- Closes the open underside of a drone's folding arm, stands on the ground as its foot, and must hold the arm at both ends of its swing.
- Datum: hinge axis at the arm's underside; y along the beam, z up. Ground at z −8.8.
- Arm: channel 7.4 mm wide, curving from the hinge to (−13.4, 20.9), then straight to a 19 mm round pod at (−13.4, 72.9). Screw bosses (1.7 mm): (−14.9, 22.4), (−14.9, 56.9), (−7.4, 78.5), (−19.4, 78.5). Round the last two, the pod's wall is relieved to 3.9 mm across, to let in an ear. Two bearers at z 2.3 stand 22.8 mm along the curve.
- Body: at each end of the swing a ramp with a 45° holding face, from radius 6 mm out to 8 mm folded and 10 mm open. It lifts what rides on it by 0.8 mm folded and 1.2 mm open.
- Folding should take 3 to 4 N at the pod. Landing: 5 N.
- Motor leads lie above, in the channel.
- 50,000 a year.

Cover, foot and catch can be one ABS moulding, because the catch only needs a springy end.

The cover is a 1.1 mm strip, 7.1 mm wide, with an 18.8 mm disc under the pod. Four screws hold it. The foot is a hollow cone, 9 mm across at the top and 7.6 mm at the ground.

Toward the hinge the strip thickens to 2.3 mm and becomes a tongue. It bends from the arm's bearers, 14 mm from its nose, and tapers to 1.4 mm so that the strain spreads along it. Its stiffness is an estimated 12 N/mm. A 1.2 mm lift then takes 14.4 N, and the root sees 14.4 x 13 / 6.26 = 30 MPa, below ABS's yield of about 40 MPa.

The nose is 1.35 mm deep with 45° flanks that match the ramps. With friction 0.3 the open arm lets go at about 240 mN·m, or 3.2 N at the pod; this is to be tested.

The model, in build123d:

```python
"""Rear cover right."""

import functools
import math
from build123d import *

WALL = 1.1
PLAY = 0.1  # a side, in moulded fits
CLEAR_D = 1.9
SEAM_Z = 31.5  # upper shell on lower shell
BELLY_Z = 7.4
ARMS = {"front": dict(hinge=(22.5, -21), motor=(33.4, 53.5), heading=-2, z=SEAM_Z + 0.3, swing=112, elbow=55, skirt=-2.2, hand=1, window=245),
        "rear": dict(hinge=(18.5, 40.5), motor=(48, -27.5), heading=193, z=BELLY_Z + WALL + 0.3, swing=88, elbow=52, skirt=-4.3, hand=-1, window=197)}
ROOT_R = 6.5
BEAM_X = 4.8
POD_R = 10.6
TONGUE_T, TONGUE_TIP_T, TONGUE_L, TONGUE_HEEL = 2.3, 1.4, 14, 5  # thick at root and tip; from the nose to the bearers, and from these to the screw
CLICK_R, CLICK_SPAN, CLICK_DEEP, CLICK_LAND = 8.8, (6.8, 10), 1.35, 0.8  # the nose
CLICK_FLANK = 45
COVER_T, COVER_SCREW_X, COVER_SCREW = WALL, 1.5, 16  # from the motor
COVER_HALF = BEAM_X - WALL - 0.15
POD_SCREW_R, POD_SCREWS, EAR_D = 8.2, (43, 137), 3.7
LEGS, LEG_OUT = {"front": (10.6, 7.8), "rear": (9, 7.6)}, {"front": 2, "rear": 0}  # across at the top and at the floor; offset from the motor


def both(half):
    """A right half and its mirror image, anticlockwise."""
    return [*half, *[(-p[0], *p[1:]) for p in reversed(half) if p[0]]]


def oblong(x, y, r=0, at=(0, 0)):
    return [(at[0] + i * x, at[1] + j * y, r) for i, j in ((1, -1), (1, 1), (-1, 1), (-1, -1))]


def span(x0, x1, y0, y1, r=0):
    return oblong((x1 - x0) / 2, (y1 - y0) / 2, r, ((x0 + x1) / 2, (y0 + y1) / 2))


def polar(r, angle, at=(0, 0)):
    return at[0] + r * math.cos(math.radians(angle)), at[1] + r * math.sin(math.radians(angle))


def corners(points):
    for k, p in enumerate(points):
        a, c, b = (Vector(*q[:2]) for q in (points[k - 1], p, points[(k + 1) % len(points)]))
        yield c, (c - a).normalized(), (b - c).normalized(), p[2] if len(p) > 2 else 0


def inset(points, by):
    """An anticlockwise outline moved inward, by one amount or by one for each corner."""
    moved = []
    for k, (c, u, v, r) in enumerate(corners(points)):
        d = by[k] if isinstance(by, list) else by
        p = c + Vector(-u.Y - v.Y, u.X + v.X) * (d / (1 + u.dot(v)))
        moved.append((p.X, p.Y, r and max(r - math.copysign(1, u.cross(v).Z) * d, 0.25)))
    return moved


def outline(points, z=0, curved=0):
    """A closed wire at height z. The first `curved` points lie on one smooth curve."""
    runs = []
    for c, u, v, r in corners(points):
        c, turn = c + Vector(0, 0, z), math.radians(u.get_angle(v))
        cut = r * math.tan(turn / 2)
        runs.append([c - u * cut, c + (v - u).normalized() * r * (1 / math.cos(turn / 2) - 1), c + v * cut] if r else [c])
    if curved:
        runs[:curved] = [[run[0] for run in runs[:curved]]]
    edges = []
    for k, run in enumerate(runs):
        if len(run) > 1:
            edges.append(Edge.make_spline(run, parameters=list(range(curved))) if curved and not k else Edge.make_three_point_arc(*run))
        edges.append(Edge.make_line(run[-1], runs[(k + 1) % len(runs)][0]))
    return Wire(edges)


def tiers(points, *levels, curved=0):
    """A solid through one outline at several levels (z, inset)."""
    return Solid.make_loft([outline(inset(points, by), z, curved) for z, by in levels], ruled=True)


def prism(points, z0, z1, slope=0):
    """An outline drawn from z0 to z1, narrowing by slope on the way."""
    if slope:
        return tiers(points, (z0, 0), (z1, slope * abs(z1 - z0)))
    return Solid.extrude(Face(outline(points, z0)), (0, 0, z1 - z0))


def post(at, d, z0, z1, slope=0):
    """A round post or hole of diameter d at z0, narrowing by slope toward z1."""
    base, high = Plane((*at, z0), x_dir=(1, 0, 0), z_dir=(0, 0, z1 - z0)), abs(z1 - z0)
    return Solid.make_cone(d / 2, d / 2 - slope * high, high, base) if slope else Solid.make_cylinder(d / 2, high, base)


def turned(profile, angle=360, start=0):
    """A profile of (r, z) turned about z."""
    return Solid.revolve(Face(Plane.XZ * outline(profile)), angle, Axis.Z).rotate(Axis.Z, start)


def across(profile, x0, x1):
    """A profile of (y, z) drawn along x."""
    return Plane.YZ * prism(profile, x0, x1)


def along(profile, y0, y1, slope=0):
    """A profile of (x, z) drawn along y."""
    return Plane.XZ * prism(profile, -y0, -y1, slope)


def arm_sizes(end):
    """An arm in its own frame, the beam along +y on the +x side of the hinge: motor, elbow, and the neck's radius and angle."""
    arm = ARMS[end]
    motor = (Vector(*arm["motor"]) - Vector(*arm["hinge"])).rotate(Axis.Z, -arm["heading"])
    x, elbow = abs(motor.X), motor.Y - arm["elbow"]
    r = (x ** 2 + elbow ** 2) / (2 * x)
    return x, motor.Y, elbow, r, math.degrees(math.asin(elbow / r))


def neck(end, profile, short=0):
    """A profile of (x from the centre line, z) swept from the hinge to the elbow."""
    x, _, elbow, r, angle = arm_sizes(end)
    return Pos(x - r, elbow) * turned([(r + u, z) for u, z, *_ in profile], angle - math.degrees(short / r), math.degrees(short / r) - angle)


def on_neck(end, s, off=0):
    """The point s along an arm's centre line from the hinge, and off to the outside of its bend."""
    x, _, elbow, r, angle = arm_sizes(end)
    past = s - r * math.radians(angle)
    return (x + off, elbow + past) if past > 0 else polar(r + off, math.degrees(past / r), (x - r, elbow))


def bearing_of(at):
    return math.degrees(math.atan2(at[1], at[0]))


SUBTRACT = Mode.SUBTRACT


def click_angle(end):
    return bearing_of(on_neck(end, CLICK_R))


def pod_screws(end):
    return [polar(POD_SCREW_R, angle, arm_sizes(end)[:2]) for angle in POD_SCREWS]


def cover_screws(end):
    """Near the pod and at the tongue's heel, each with the cover's thickness there."""
    x, y, *_ = arm_sizes(end)
    return [((x + COVER_SCREW_X, y - COVER_SCREW), COVER_T), (on_neck(end, CLICK_R + TONGUE_L + TONGUE_HEEL, COVER_SCREW_X), TONGUE_T)]


@functools.cache
def cover_piece(end):
    """Closes the arm's channel from below; its leg stands on the floor, and its inner end is the detent's tongue."""
    x, y, elbow, _, _ = arm_sizes(end)
    half, (top, tip), floor, at = COVER_HALF, LEGS[end], -ARMS[end]["z"], (x, y + LEG_OUT[end])
    with BuildPart() as cover:
        add([prism(span(x - half, x + half, elbow, y), 0, COVER_T), post((x, y), 2 * (POD_R - WALL - PLAY), 0, COVER_T)])
        # tongue, tapering toward its tip, and nose
        (_, heel), _ = cover_screws(end)[1]
        add([neck(end, span(-half, half, 0, TONGUE_T), ROOT_R - 1), across([(elbow, 0), (heel + 5, 0), (heel + 5, COVER_T), (heel + 2, TONGUE_T), (elbow, TONGUE_T)], x - half, x + half)])
        start, root = (Vector(on_neck(end, s)) for s in (CLICK_R, CLICK_R + TONGUE_L - 4))
        run, rise = (root - start).length, TONGUE_T - TONGUE_TIP_T
        taper = Location(start, (0, 0, bearing_of(tuple(root - start)))) * along([(-run / 2, TONGUE_TIP_T - rise / 2), (1.5 * run, TONGUE_T + rise / 2), (-run / 2, TONGUE_T + rise)], -10, 10)
        add([taper, post((0, 0), 2 * CLICK_SPAN[0] - 0.2, 0, TONGUE_T)], mode=SUBTRACT)
        nose = both([(CLICK_LAND / 2, -CLICK_DEEP), (CLICK_LAND / 2 + CLICK_DEEP / math.tan(math.radians(CLICK_FLANK)), 0)])
        add(across(nose, *CLICK_SPAN).rotate(Axis.Z, click_angle(end)))
        add([post(screw, EAR_D, 0, COVER_T) for screw in pod_screws(end)])
        add(Pos(*at) * turned([(0, floor), (tip / 2, floor, 1.2), (top / 2, 0), (0, 0)]))
        add(Pos(*at) * turned([(0, floor + WALL), (tip / 2 - COVER_T + 0.05, floor + WALL, 0.5), (top / 2 - COVER_T + 0.05, COVER_T), (0, COVER_T)]), mode=SUBTRACT)
        add([post(screw, CLEAR_D, 0, TONGUE_T) for screw in [*dict(cover_screws(end)), *pod_screws(end)]], mode=SUBTRACT)
    return cover.part


piece = cover_piece
end = "rear"
side = 1

with BuildPart() as part:
    add(piece(end))
    if side * ARMS[end]["hand"] < 0:
        mirror(about=Plane.YZ, mode=Mode.REPLACE)

result = part.part
```
